Please design the foot of a bench robot arm.

Datum: the bench's top is z = 0, and the arm's first axis stands upright at the centre. The bench has four M8 bolts on a 138 mm circle, at 45 degrees to x; they go in from above. The arm's first joint ends in a spigot 105.98 mm across and 12 mm long, which must enter a mouth at z = 71. It has twelve radial M4 threads 6 mm below that mouth, the first at 15 degrees. A rubber band, 12 mm wide and 1.5 mm thick, will cover those screws.

A 10 mm supply cable comes in from +x through an M16 × 1.5 gland with a 22 mm collar and 8 mm of thread; its cores then turn up into the joint. Keep within a 200 mm circle, gland apart.

The worst tipping moment is 157 N·m, with about 27 kg standing on the foot. Indoor use, 250 a year.

A foot that flares from the joint to the bolts, hollow for the cable, is a natural sand casting. A356 keeps it light, and the core leaves through the open underside.

The foot is 164 mm across at the bench. At worst a bolt feels 157 / 0.138 = 1.1 kN, light work for an M8. Each bolt stands in a solid 28 mm pillar with a 9 mm thick seat. The flank comes in to 68 mm radius above the bolts, which sit at 69, so a 14 mm slot is milled out through it. Its inner end lies at 62 mm radius and clears the band at 60.5, so a key comes straight down.

The socket is bored 106 mm, 12 mm deep, in a 6 mm collar with twelve countersunk holes. A flat boss at x = 82, z = 26 gives the gland a square seat and 10 mm of wall, more than its 8 mm thread.

CAD program (CadQuery, mm):

```python
"""Round base."""

import math
import cadquery as cq

M4, M8 = 4, 8
CLEAR = {M4: 4.5, M8: 9}

HUB_T = 12
SOCKET_WALL = 6
SOCKET_FLOOR = 4
SOCKET_LEDGE = 3
BAND_W = 12
RADIAL_Z = 6
RADIAL_SUNK = 0.3
SUNK_HEAD_D = 9
ELBOW_HUB = 106
WALL = 4
STOCK = 2
DRAFT = 1.5
GREY_BASE_H, GREY_BOLT_PCD = 71, 138
GREY_BASE = [(0, 82), (14, 79), (36, 68), (GREY_BASE_H - BAND_W, 60.5)]
FOOT_T, FOOT_BOSS_D, FOOT_SEAT_W, FOOT_SEAT_L = 9, 28, 14, 20
INLET_D = 16
INLET_Z = 26
INLET_FLAT_Z = 12
INLET_SEAT_D = 24
INLET_BOSS_D = 32
INLET_X = 82
INLET_WALL = 10
HEAVY_SCREWS = 12


def rod(d, low, high):
    return cq.Workplane("XY", origin=(0, 0, low)).circle(d / 2).extrude(high - low)


def barrel(rows):
    """A smooth round body along z."""
    points = [(-radius, z) for z, radius in rows]
    return (
        cq.Workplane("XZ")
        .spline(points)
        .lineTo(0, rows[-1][0])
        .lineTo(0, rows[0][0])
        .close()
        .revolve(360, (0, 0, 0), (0, 1, 0))
    )


def bolt_places(z, pcd=GREY_BOLT_PCD):
    return cq.Workplane("XY", origin=(0, 0, z)).polarArray(pcd / 2, 45, 360, 4)


def countersinks(d, z, depth):
    """The radial screw holes of the socket, sunk into its collar."""
    cone, hole = SUNK_HEAD_D + 4 * RADIAL_SUNK, CLEAR[M4]
    tool = (
        cq.Workplane("XY")
        .polyline([
            (RADIAL_SUNK, 0),
            (-depth - 1, 0),
            (-depth - 1, hole / 2),
            (RADIAL_SUNK - (cone - hole) / 2, hole / 2),
            (RADIAL_SUNK, cone / 2),
        ])
        .close()
        .revolve(360, (0, 0, 0), (1, 0, 0))
        .val()
    )
    return (
        cq.Workplane("XY", origin=(0, 0, z))
        .polarArray(d / 2, 180 / HEAVY_SCREWS, 360, HEAVY_SCREWS)
        .eachpoint(lambda place: tool.moved(place))
    )


def base_skin(rows):
    lean, top = math.tan(math.radians(2 * DRAFT)), INLET_Z + INLET_BOSS_D / 2
    length = INLET_X + 2 * STOCK
    boss = (
        cq.Workplane("XY")
        .rect(length, INLET_BOSS_D + 2 * lean * INLET_Z, centered=(False, True))
        .workplane(offset=top)
        .rect(length - lean * top, INLET_BOSS_D + 2 * lean * (INLET_Z - top), centered=(False, True))
        .loft()
        .edges(">Z")
        .edges("<Y or >Y")
        .fillet(INLET_SEAT_D / 2)
    )
    return barrel(rows).union(boss)


def base_room(rows, height):
    inlet_end = (
        cq.Workplane("XY", origin=(INLET_X - INLET_WALL, 0, 0))
        .box(INLET_BOSS_D, INLET_BOSS_D, 2 * INLET_Z, centered=(False, True, True))
    )
    inlet_room = (
        cq.Workplane("YZ", origin=(0, 0, INLET_Z))
        .circle((INLET_SEAT_D - 1) / 2)
        .extrude(INLET_X - INLET_WALL)
    )
    return (
        barrel([(z, radius - 1.3 * WALL) for z, radius in rows])
        .cut(rod(600, height - HUB_T - SOCKET_FLOOR, height + 300))
        .union(rod(ELBOW_HUB - 2 * SOCKET_LEDGE, INLET_Z, height + WALL))
        .cut(inlet_end)
        .union(inlet_room)
        .cut(bolt_places(-height).circle(FOOT_BOSS_D / 2).extrude(2 * height))
    )


height = GREY_BASE_H
collar = ELBOW_HUB + 2 * SOCKET_WALL

base = (
    base_skin(GREY_BASE)
    .union(rod(collar, height - HUB_T - 1, height))
    .cut(base_room(GREY_BASE, height))
)

# Socket
base = base.cut(rod(ELBOW_HUB, height - HUB_T, height))
base = base.cut(countersinks(collar, height - RADIAL_Z, SOCKET_WALL))

# Feet
seats = (
    bolt_places(FOOT_T, GREY_BOLT_PCD + FOOT_SEAT_L)
    .slot2D(FOOT_SEAT_L + FOOT_SEAT_W, FOOT_SEAT_W)
    .extrude(height)
)
base = base.cut(seats)
base = base.cut(bolt_places(0).circle(CLEAR[M8] / 2).extrude(FOOT_T))

# Inlet
inlet_flat = (
    cq.Workplane("XY", origin=(INLET_X, 0, INLET_FLAT_Z))
    .box(INLET_X, INLET_X, height, centered=(False, True, False))
)
inlet_hole = (
    cq.Workplane("YZ", origin=(INLET_X, 0, INLET_Z))
    .circle(INLET_D / 2)
    .extrude(-(INLET_WALL + 1))
)
base = base.cut(inlet_flat).cut(inlet_hole)

result = base
```
